This fork carries a 70 kg panel carrier at the end of two robot arms. Datum is the point on its underside midway between the wrists, y to the rear. The wrist shafts enter from below at x ±102 mm with 40 pilots and eight M5 each on a 65 circle. A carrier plate, 296 wide, lies 31 above the datum from y −320 to −635. The carrier presses with 755 N at y −475. Behind y −130 a housing for electronics is screwed on top; sensor leads run to it from the carrier plate at x ±131. The fork also takes a pad on each tip (two M4 each), a tag reader's plate on the inner flank of the tine at +x (two M3), a thin flag under that tine's tip (two M3) and one under the rear at x 0 (two M4), and M8 gauging targets in both flanks at y −175 and −270, whose heads stand out by 10 and 4. The tips must reach y −765 and enter an opening 350 wide and 100 high, of which carrier plate and pins need 36 above the plate's seat. Sag matters more than strength. Clean room, 24 a year.

Sag rules, and the height is limited, so the fork is steel C45: it bends a third as much as aluminium of the same section. It is milled from one 40 thick plate, both wrists' seats in one set-up, and painted.

The rear is cut down to 15 under the housing. Ahead of the wrists, its weakest section is the row of six M6 holes at y −111: 755 × 0.364 = 275 N m on about 285 × 15 gives 26 MPa, little for this steel.

In front of the housing the full height of 40 remains, in two arms 32 wide, with a 7 × 7 groove in each for the leads. From y −320 they drop to 31 for the carrier plate and narrow to tines 18 wide. The tines end at y −765. Their undersides rise by 11 towards the tips, which are then only 20 high and enter the opening more easily.

At 296 wide, the front part fits the 350 opening with 27 on each side, and with 17 at the heads of the large targets.

The model, in FreeCAD:

```python
"""Fork."""

import math
import FreeCAD as App
import Part
from FreeCAD import Vector

BOTH = (1, -1)
HERE = Vector(0, 0, 0)
WAY = {"+x": Vector(1, 0, 0), "-x": Vector(-1, 0, 0), "+z": Vector(0, 0, 1), "-z": Vector(0, 0, -1)}
PITCH = {3: 0.5, 4: 0.7, 5: 0.8, 6: 1, 8: 1.25}
TAP_DRILL = {3: 2.5, 4: 3.3, 5: 4.2, 6: 5, 8: 6.8}
CLEARANCE = {3: 3.4, 4: 4.5, 5: 5.5, 6: 6.6, 8: 9}


def screws(d, length, way, points, grip, frames=(HERE,)):
    """Screws whose heads look along way and bear at the points, in each of the frames."""
    return d, length, grip, WAY[way], [frame + Vector(*p) for frame in frames for p in points]


def polar(radius, angle):
    return radius * math.cos(math.radians(angle)), radius * math.sin(math.radians(angle))


def bolt_circle(diameter, count, z, start=0):
    return [(*polar(diameter / 2, start + 360 * k / count), z) for k in range(count)]


def grid(xs, ys, zs):
    return [(x, y, z) for x in xs for y in ys for z in zs]


def either(*sizes):
    return [side * size for size in sizes for side in (-1, 1)]


def mirrored(half):
    """The other half of a symmetric outline, running back."""
    return [(-p[0], *p[1:]) for p in reversed(half)]


MODULE = 2
SHOULDER_TEETH = 102
SHOULDER_X = MODULE * SHOULDER_TEETH / 2
WRIST_BEARING_CIRCLES = (65, 105)
WRIST_BEARING_HOLES = 8
WRIST_PILOT = 40
WRIST_AT = [Vector(s * SHOULDER_X, 0, 0) for s in BOTH]
FORK_W, FORK_H, FORK_BASE, TINE_W, TINE_H, FORK_TIP, TIP_RISE = 296, 40, 15, 18, 31, -765, 11
FORK_EDGE, TINE_X = FORK_W / 2, (FORK_W - TINE_W) / 2
WRIST_FRONT = -130
WRIST_W = 434
WRIST_FLOOR = 10
CARRIER_Y = (-635, -320)
CARRIER_T = 12
FORK_HALF = [(196, 70, 10), (196, -75), (FORK_EDGE, -124, 12), (FORK_EDGE, FORK_TIP), (FORK_EDGE - TINE_W, FORK_TIP), (FORK_EDGE - TINE_W, -345, 12), (122, -330),
             (122, -300, 20), (116, -280, 20), (116, -194, 60), (56, -134, 60)]
TIP_TAPER = [(FORK_TIP, TIP_RISE), (FORK_TIP + 20, TIP_RISE), (CARRIER_Y[0], 0)]
WIRE_GROOVE = 7
WIRE_GROOVE_X = 131
WRIST_SCREWS = screws(5, 40, "+z", bolt_circle(WRIST_BEARING_CIRCLES[0], WRIST_BEARING_HOLES, FORK_BASE + WRIST_FLOOR), 29, WRIST_AT)
HOUSING_FORK_SCREWS = screws(6, 20, "+z", grid(either(30, 75, 120), [-111], [FORK_BASE + WRIST_FLOOR]), WRIST_FLOOR)
CARRIER_TOP = TINE_H + CARRIER_T
CARRIER_SCREWS = screws(5, 16, "+z", grid(either(TINE_X), (-335, -475, -626), [CARRIER_TOP - 5.5]), CARRIER_T - 5.5)
PAD_AT = [Vector(x, FORK_TIP, TINE_H) for x in either(TINE_X)]
PAD_SCREWS = screws(4, 12, "+z", grid([0], (9, 46), [6]), 6, PAD_AT)
TIP_PLATE_T = 2
TIP_PLATE_AT = Vector(FORK_EDGE - TINE_W, FORK_TIP, 17)
TIP_PLATE_SCREWS = screws(3, 8, "-x", grid([-TIP_PLATE_T], (22, 95), [9]), TIP_PLATE_T, [TIP_PLATE_AT])
TINE_HOLES = [(-733, 20), (-654, 16), (-610, 11), (-465, 11)]
TIP_FLAG_AT = Vector(FORK_EDGE, FORK_TIP, TIP_RISE)
FLAG_T = 1.5
TIP_FLAG_SCREWS = screws(3, 6, "-z", grid((-13, -5), [13], [-FLAG_T]), FLAG_T, [TIP_FLAG_AT])
CENTRE_FLAG_SCREWS = screws(4, 8, "-z", grid([0], (-100, -125), [-FLAG_T]), FLAG_T)
TARGETS = {"large": -175, "small": -270}  # y
TARGET_THREAD = 8
TARGET_STUD = 12
TARGET_SEATS = {size: [screws(TARGET_THREAD, TARGET_STUD, way, [(s * FORK_EDGE, y, FORK_H / 2)], 0) for s, way in ((1, "+x"), (-1, "-x"))]
                for size, y in TARGETS.items()}


def outline(corners):
    """A face in XY through corners (x, y) or (x, y, radius)."""
    points = [Vector(c[0], c[1], 0) for c in corners]
    edges, ends = [], []
    for k, corner in enumerate(corners):
        p = points[k]
        if len(corner) == 2:
            ends.append((p, None, p))
            continue
        radius = corner[2]
        back = (points[k - 1] - p).normalize()
        ahead = (points[(k + 1) % len(points)] - p).normalize()
        half = back.getAngle(ahead) / 2
        reach = radius / math.tan(half)
        middle = p + (back + ahead).normalize() * (radius / math.sin(half) - radius)
        ends.append((p + back * reach, middle, p + ahead * reach))
    for k, (start, middle, end) in enumerate(ends):
        if middle is not None:
            edges.append(Part.Arc(start, middle, end).toShape())
        edges.append(Part.LineSegment(end, ends[(k + 1) % len(ends)][0]).toShape())
    return Part.Face(Part.Wire(edges))


def drill(row, diameter, bottom, top):
    """A cylinder at each seat of the row, between two heights along the screw."""
    way, seats = row[3:]
    return [Part.makeCylinder(diameter / 2, top - bottom, seat + way * bottom, way) for seat in seats]


def clear(row):
    """Clearance holes for a row of screws."""
    d, length, grip = row[:3]
    return drill(row, CLEARANCE[d], -grip - 0.5, 0)


def tap(row, through=0, drilled=False):
    """Tapped holes for a row of screws: through a wall of that thickness, or blind, with the tap drill's run-on unless already drilled."""
    d, length, grip = row[:3]
    top = 1 - grip
    if through:
        return drill(row, d, -grip - through, top)
    thread = length + math.ceil(1.5 * PITCH[d])
    holes = drill(row, d, -thread, top)
    if not drilled:
        holes += drill(row, TAP_DRILL[d], -thread - math.ceil(2 * PITCH[d]), top)
    return holes


def make_fork():
    back = FORK_HALF[0][1]
    side = [(back, 0), (back, FORK_BASE), (WRIST_FRONT, FORK_BASE), (WRIST_FRONT, FORK_H), (CARRIER_Y[1], FORK_H), (CARRIER_Y[1], TINE_H), (FORK_TIP, TINE_H), *TIP_TAPER]
    plan = outline(FORK_HALF + mirrored(FORK_HALF)).extrude(Vector(0, 0, FORK_H))
    profile = Part.makePolygon([Vector(-WRIST_W / 2, y, z) for y, z in side + side[:1]])
    fork = plan.common(Part.Face(profile).extrude(Vector(WRIST_W, 0, 0)))

    tools = []
    for x in either(WIRE_GROOVE_X):
        tools.append(Part.makeBox(WIRE_GROOVE, WRIST_FRONT - CARRIER_Y[1], WIRE_GROOVE, Vector(x - WIRE_GROOVE / 2, CARRIER_Y[1], FORK_H - WIRE_GROOVE)))
    for x in either(SHOULDER_X):
        tools.append(Part.makeCylinder(WRIST_PILOT / 2, FORK_BASE, Vector(x, 0, 0)))
        tools.append(Part.makeCylinder((WRIST_PILOT + 1) / 2, 0.5, Vector(x, 0, 0)))  # clears the pilot's root
    for y, z in TINE_HOLES:
        tools.append(Part.makeCylinder(4.2 / 2, FORK_EDGE, Vector(-FORK_EDGE, y, z), WAY["+x"]))
    tools.append(Part.makeCylinder(TAP_DRILL[TARGET_THREAD] / 2, FORK_W, Vector(-FORK_EDGE, TARGETS["large"], FORK_H / 2), WAY["+x"]))
    tools += clear(WRIST_SCREWS)
    tools += tap(HOUSING_FORK_SCREWS, through=FORK_BASE)
    for row in (CARRIER_SCREWS, PAD_SCREWS, TIP_PLATE_SCREWS, TIP_FLAG_SCREWS, CENTRE_FLAG_SCREWS, *TARGET_SEATS["small"]):
        tools += tap(row)
    for row in TARGET_SEATS["large"]:
        tools += tap(row, drilled=True)
    for tool in tools:
        fork = fork.cut(tool)
    return fork.removeSplitter()


result = make_fork()
Part.show(result)
```
